A guitar's sides, 2.5 mm thick, enter slots in the mahogany heel of the neck, and something must press each one against the slot's outer wall and keep it there while the glue sets and afterwards, under string pull. Each slot is 75.2 mm long between top and back; as the heel narrows, its depth falls from 24.8 mm at the top to about 6 mm at the back; it is 6.8 mm wide at the top and widens by 1 in 40 toward the back, from where it is open during assembly. There are two slots in a guitar, so 24 pieces a year.

With the side in place, the slot has 4.3 mm left at the top and 6.1 mm at the back. A wedge with the same taper presses evenly along its length when driven in from the open back. The taper of 1 in 40 is 1.4°, far below the friction angle of wood on wood, so it stays put before the glue has set.

I use mahogany like the heel, so that both move alike with humidity and glue well. The wedge is 75 mm long, just short of the room between top and back. Cut to the slot's own thickness, it would have no travel to tighten in: at 1 in 40, one that is 0.1 mm too thin for its slot meets the soundboard 4 mm before it would grip, and one that is 0.1 mm too thick stops 4 mm short and holds the back off its seat. So the outline is 0.2 mm thicker than the slot's room throughout, 4.5 mm at the thin end and 6.3 mm at the thick one. The wedge jams about 8 mm short of the soundboard, and what stands out is trimmed flush with the heel before the back goes on, which leaves about 67 mm pressing on the side. At 20 mm wide it covers most of the slot's depth at the top; toward the back, where the heel narrows, its outer edge stands free. The taper lies in the flat outline, so the router cuts it from a 20 mm board, and one shape fits both slots.

The model, in CadQuery:

```python
"""Wedge."""

import cadquery as cq

WALL = 2.5  # soundboard, back and sides
WEDGE, WEDGE_W = (4.2, 6.2), 20
OVERSIZE = 0.2  # thicker than its room: it jams 8 mm short of the soundboard, and is trimmed flush with the heel
HEEL_H = 80


def wedge_outline(side_room):
    return [(side_room, 0), (side_room, -HEEL_H - 1), (-WEDGE[1], -HEEL_H - 1), (-WEDGE[0], 0)]


wedge = (
    cq.Workplane("XY")
    .polyline(wedge_outline(OVERSIZE))
    .close()
    .extrude(WEDGE_W / 2, both=True)
    .intersect(
        cq.Workplane("XY", origin=(0, -HEEL_H / 2, 0))
        .box(WEDGE_W, HEEL_H - 2 * WALL, 2 * WEDGE_W)
    )
)

result = wedge
```
